Each finger of a hand-pulled gripper has six joints with no pins. This part is the joint: it carries the next link, lets it turn, and springs it back.

- It joins two links. Their blind sockets are 7.7 mm wide and 1.7 mm high and end 2.6 mm to either side of the hinge line.
- It is glued into both sockets, which leave 0.1 mm for the glue above, below and at each edge. Each socket grips only from 1.1 mm off the hinge line outward.
- Motion: 33.6° one way in use, and about 36° the other way if someone pushes the finger back, which also stretches the joint with about 17 N. It must recover from both.
- Torque at 33.6°: at least 5 N mm, so that the finger doesn't droop, and at most 9 N mm, so that a hand can curl five fingers.
- Thrust along the finger: up to 27 N. It should resist sideways swing.
- Room temperature, dry.
- 300 a year.

At 36° the bend is 0.63 rad over a free length of only 2.2 mm, so a hard plastic strip thick enough to carry thrust would yield. Polyurethane rubber of 90 Shore A, 1.5 mm thick, sees 0.75 x 0.63/2.2 = 21% from bending. The 17 N adds about 10% over the strips' 6.75 mm², and this rubber should recover from the sum.

Width sets the torque. A solid band 7.5 mm wide would need about 14 N mm at 33.6°, well over the limit. Two windows leave three strips, each 1.5 mm wide: 25 MPa x 1.27 mm⁴/2.2 mm gives 14 N mm/rad, or about 8 N mm. Setting them at 3 mm centres keeps the outer rubber far from the middle, which resists sideways swing.

A bar 1.5 mm long ties the strips at each end and seats on the socket's end, so the 5.2 mm length fixes the links' spacing. Thrust of 27 N puts 4 MPa on the strips; whether they stay straight under it must be tested.

The flat outline is laser-cut from sheet with no tool. Window corners have a 0.5 mm radius against tearing, and the outer corners are chamfered by 0.3 mm to find the socket.

The model, in build123d:

```python
"""Hinge. The compliant grid: bearing and return spring of one joint. Its length sets the pitch of its two links."""

from build123d import *

STRIPS = 3
STRIP_PITCH = 3
STRIP_WIDTH = 1.5
STRIP_THICKNESS = 1.5  # stock sheet
STRIP_LENGTH = 2.2  # free between the bars
STRIP_FILLET = 0.5
BAR_LENGTH = 1.5
LEAD_IN = 0.3
GRID_LENGTH = STRIP_LENGTH + 2 * BAR_LENGTH
GRID_WIDTH = (STRIPS - 1) * STRIP_PITCH + STRIP_WIDTH

with BuildPart() as hinge:
    with BuildSketch() as grid:
        Rectangle(GRID_LENGTH, GRID_WIDTH)
        chamfer(grid.vertices(), LEAD_IN)
        with GridLocations(0, STRIP_PITCH, 1, STRIPS - 1):
            RectangleRounded(STRIP_LENGTH, STRIP_PITCH - STRIP_WIDTH, STRIP_FILLET, mode=Mode.SUBTRACT)
    extrude(amount=STRIP_THICKNESS)

result = hinge.part
```
